Above the flanks of a robot's white ABS shell runs a narrow band, set back a little, with corner lenses for lights. Design the straight length between the lenses, one for each flank.

Zero is the shell's upper edge and the rear end of the front lens. The rear lens starts 524 mm behind it. The shell is 3 mm thick, and the band goes against its inner face. A flat black cover rests at 18 mm above the edge. Two ribs on the shell end 12 mm below the edge, 218 and 322 mm back, and the band stands on them.

On the left flank only, a button's dish has a round flange behind the shell, 68 mm across. Its centre is 31 mm back and 42 mm below the edge. The band carries the cover's weight and hands that lean on it. We need 800 a year, for indoor use.

Both flanks are straight here, so the band is a flat strip cut from 3 mm ABS sheet. ABS matches the shell and joins it with solvent cement.

It is 30 mm high: 18 mm show between shell and cover, and 12 mm lap behind the shell, down to the ribs. That lap is the cement joint, and the ribs take the weight from above. A bond gap of 0.1 mm is allowed for. The length is 522.8 mm, which leaves a seam of 0.6 mm to each lens.

The dish's flange reaches up into the lap, so the lower edge has a shallow arc of R35.5, which clears it by 1.5 mm. The arc is about 5.5 mm deep and stays hidden behind the shell. The right flank doesn't need it, but takes the same piece, so there is only one to stock.

The model, in CadQuery:

```python
"""Side band, drawn in its place on the left flank: z is up, and the robot's front points to -y.
The brief's zero, at the shell's upper edge and the rear end of the front lens, is at z = 287, y = -246."""

import cadquery as cq

WIDTH = 560
SIDE_X = WIDTH / 2
BAND_Z = 287
SURROUND_Z = 305
WALL = 3
SEAM = 0.6
BOND = 0.1
BAND_LAP = 12
LENS_FRONT_Y = -246
LENS_REAR_Y = 278
BAND_INSET = WALL + BOND
STOP = (-215, 245)  # y, z
DISH_D = 57

y0, y1 = LENS_FRONT_Y + SEAM, LENS_REAR_Y - SEAM
z0, z1 = BAND_Z - BAND_LAP, SURROUND_Z

# A length of the light band, which is cemented inside the shell's upper edge.
band = (
    cq.Workplane("YZ", origin=(SIDE_X - BAND_INSET - WALL, 0, 0))
    .moveTo(y0, z0)
    .rect(y1 - y0, z1 - z0, centered=False)
    .extrude(WALL)
    .moveTo(*STOP)
    .circle((DISH_D + 14) / 2)  # clears the stop dish
    .cutThruAll()
)

result = band
```
